In a robot's wrist, a ball bearing of 20 × 32 × 7 mm must stay in its seat when the arm hangs down and the hand with its payload pulls outward with about 7 N. The bearing's outer ring stands 0.1 mm above the seat's face, which has three pilot holes for 3 mm screws, 19.3 mm from the bearing's axis and 120° apart. A boss 23.6 mm in diameter turns through the middle, the turning wrist passes 3.1 mm above the ring, and the face reaches 23.6 mm from the axis; 50 are wanted each year.

What the bearing needs is a flat ring that presses on its outer race and touches nothing that turns. The load is only 7 N, so solid printed ABS is ample, laid on the clamping face to keep that flat.

The bore is 28.5 mm. That overlaps the 32 mm outer ring by 1.75 mm and leaves 2.45 mm round the turning boss. The thickness is 2.4 mm, so 0.7 mm stays free below the wrist. Raised screw heads would use up that gap, so they are countersunk, with about 1 mm of plastic left under them.

The outside diameter of 46.4 mm closes round the screw heads and stays within the face. Since the bearing stands 0.1 mm proud, tightening the screws bends the cap slightly and clamps the ring without shims.

CAD program (build123d, mm):

```python
"""Bearing cap. It bears on the outer ring only.

Drawn in place in the arm: the bearing's axis is at x = -4.5, y = 0, and +z points outward, to the hand.
The collar is the part that holds the bearing; the seat's face is its top, at z = 279."""

import math
from build123d import *

CLEAR = 3.3
SINK_D = 6.0  # head of the countersunk screws
ROLL_X = -4.5
ROLL_BEARING = (20, 32, 7)
COLLAR_TOP = 279
NIP, CAP_D, CAP_T, CAP_SCREW_R, CAP_SCREWS = 0.1, 46.4, 2.4, 19.3, (60, 180, 300)  # the outer ring stands so far proud of the collar, and the cap clamps it
BEARING_TOP = COLLAR_TOP + NIP


def rod(start, way, d, length, mode=Mode.ADD):
    add(Solid.make_cylinder(d / 2, length, Plane(start, z_dir=way)), mode=mode)


def bore(start, way, d, depth, mouth=0.0, far=0.0):
    """A hole from start along way, with a 45 degree lead-in or countersink at its mouth and at its far end."""
    r = d / 2
    near = [(r + mouth, 0), (r, mouth)] if mouth else [(r, 0)]
    end = [(r, depth - far), (r + far, depth)] if far else [(r, depth)]
    section = Face(Wire.make_polygon([(u, 0, w) for u, w in [(0, 0), *near, *end, (0, depth)]]))
    add(Plane(start, z_dir=way).location * Solid.revolve(section, 360, Axis.Z), mode=Mode.SUBTRACT)


def countersink(seat, way, depth, above=8):
    """Clearance for a countersunk screw whose head lies at seat, and the well above it."""
    bore(seat, way, CLEAR, depth, (SINK_D - CLEAR) / 2 + 0.02)
    rod(seat, -Vector(way), SINK_D + 0.04, above, Mode.SUBTRACT)


def polar(r, degrees):
    return r * math.cos(math.radians(degrees)), r * math.sin(math.radians(degrees))


UP = (0, 0, 1)
DOWN = (0, 0, -1)
CAP_HOLES = [Vector(ROLL_X, 0) + Vector(polar(CAP_SCREW_R, a)) for a in CAP_SCREWS]

with BuildPart() as cap:
    rod((ROLL_X, 0, BEARING_TOP), UP, CAP_D, CAP_T)
    chamfer(cap.faces().sort_by(Axis.Z)[-1].edges(), 0.3)
    bore((ROLL_X, 0, BEARING_TOP), UP, ROLL_BEARING[1] - 3.5, CAP_T)
    for at in CAP_HOLES:
        countersink((at.X, at.Y, BEARING_TOP + CAP_T), DOWN, CAP_T, 1)

result = cap.part
```
